- Hangs two batteries under a quadcopter's flat belly plate. Origin at the belly's centre, X to the nose, in mm.
- Each pack is 75 x 190 x 63 (X, Y, height) and weighs 1.86 kg. They slide in along Y, side by side, and warm up in use.
- A 10 mm divider stands between them, with screws from below at (0, ±60).
- A door on each end of the divider, at Y = ±97, keeps the packs in. Its foam pads are 2 mm thick when shut.
- Slick foam strips, 2 mm thick when loaded, line the floor, the outer sides and the belly. Floor strips run along Y at X = ±14 and ±72, side strips 10 and 57 above the floor.
- The belly takes M3 screws at (±92, ±88.8).
- Power sockets limit the width to X = ±105.
- Load: both packs at 3 g, 110 N down.
- 100 a year, outdoors.

Packs that slide in from the side need a channel open at both ends. A hat section does that with four bends, so I cut it by laser from 1.5 mm 5052-H32, which bends well, and fold it on the brake.

Inside it is 165 mm wide: two packs, the divider, the strips and 0.5 mm of play a side. It is 67 mm deep, for a 63 mm pack between two strips, and 194 mm long, for a 190 mm pack between the doors' pads. The flanges reach X = ±100, inside the sockets, and put 27 N on each M3 screw.

Windows in floor and sides cool the packs and save weight. They lie between the strips, so every runner has metal under it. Across the floor 58 mm of metal remains. Taken as a simple beam, 110 N x 165 mm / 8 gives about 100 MPa at 3 g, roughly half of yield. The same beam would sag by a few millimetres, more than the foam can follow, so the loaded tray has to be tested.

The model, in FreeCAD:

```python
"""Battery tray."""

from math import cos, radians, sin, tan

import FreeCAD as App
import Part
from FreeCAD import Vector

ARM_Z = 412  # arm axes above the ground
CLEAR = {3: 3.4, 4: 4.5, 6: 6.6}  # clearance holes
SHEET, BEND_R = 1.5, 1.5
DECK_GAP = 38  # between the plates
DECK_LOW = ARM_Z - DECK_GAP / 2
BELLY_Z = DECK_LOW - SHEET
BEAM_SCREW_X = 92
SKID = 228
SKID_Z = 9
LEG_LEAN = 20
LEG_RUN = (BELLY_Z - SKID_Z) / cos(radians(LEG_LEAN))  # along a leg, from the belly to the skid
LEG_TOP_Y = SKID - LEG_RUN * sin(radians(LEG_LEAN))
PACK, DIVIDER_T, BAY_H, BAY_L, BAY_FLANGE = (75, 190, 63), 10, 67, 194, 100
PAD_FITTED = 2
BAY_X = DIVIDER_T / 2 + PACK[0] + 0.5 + PAD_FITTED
DIVIDER_SCREW_Y = 60


def outline(corners):
    """A polygon; a corner's third number rounds it."""
    points = [Vector(c[0], c[1], 0) for c in corners]
    bends = []
    for i, c in enumerate(corners):
        p = points[i]
        if len(c) < 3:
            bends.append([p])
            continue
        u = (points[i - 1] - p).normalize()
        v = (points[(i + 1) % len(points)] - p).normalize()
        half_angle = u.getAngle(v) / 2
        setback = c[2] / tan(half_angle)
        middle = p + (u + v).normalize() * (c[2] / sin(half_angle) - c[2])
        bends.append([p + u * setback, middle, p + v * setback])
    edges = []
    for bend, following in zip(bends, bends[1:] + bends[:1]):
        if len(bend) == 3:
            edges.append(Part.Arc(*bend).toShape())
        edges.append(Part.LineSegment(bend[-1], following[0]).toShape())
    return Part.Face(Part.Wire(edges))


def rounded_rectangle(x, y, width, height, r):
    """A rectangle centred on (x, y) with round corners."""
    w, h = width / 2, height / 2
    return outline([(x - w, y - h, r), (x + w, y - h, r), (x + w, y + h, r), (x - w, y + h, r)])


def grid(dx, dy, x=0, y=0):
    return [(x + i * dx / 2, y + j * dy / 2) for i in (-1, 1) for j in (-1, 1)]


BAY_HOLES = grid(2 * BEAM_SCREW_X, 2 * LEG_TOP_Y)


def make_battery_tray():
    """A hat section; its floor lies at Z = 0."""
    x, r = BAY_X, BEND_R + SHEET
    half = [(x + SHEET, -SHEET, r), (x + SHEET, BAY_H - SHEET, BEND_R), (BAY_FLANGE, BAY_H - SHEET), (BAY_FLANGE, BAY_H), (x, BAY_H, r), (x, 0, BEND_R)]
    profile = outline(half + [(-c[0], *c[1:]) for c in half[::-1]])
    profile.Placement = App.Placement(Vector(0, BAY_L / 2, 0), App.Rotation(Vector(1, 0, 0), 90))
    tray = profile.extrude(Vector(0, -BAY_L, 0))

    cutters = []
    for hx, hy in BAY_HOLES + [(0, DIVIDER_SCREW_Y), (0, -DIVIDER_SCREW_Y)]:
        cutters.append(Part.makeCylinder(CLEAR[3] / 2, 3 * BAY_H, Vector(hx, hy, -BAY_H)))
    for cx, cy in grid(86, 88):
        window = rounded_rectangle(cx, cy, 46, 68, 10)  # cooling
        window.translate(Vector(0, 0, -BAY_H / 2))
        cutters.append(window.extrude(Vector(0, 0, BAY_H)))
    for cy in (-44, 44):
        window = rounded_rectangle(cy, BAY_H / 2, 68, 34, 10)  # cooling
        # X to Y, Y to Z, Z to X
        window.Placement = App.Placement(Vector(-BAY_FLANGE, 0, 0), App.Rotation(Vector(1, 1, 1), 120))
        cutters.append(window.extrude(Vector(2 * BAY_FLANGE, 0, 0)))
    return tray.cut(cutters)


result = make_battery_tray()
Part.show(result)
```
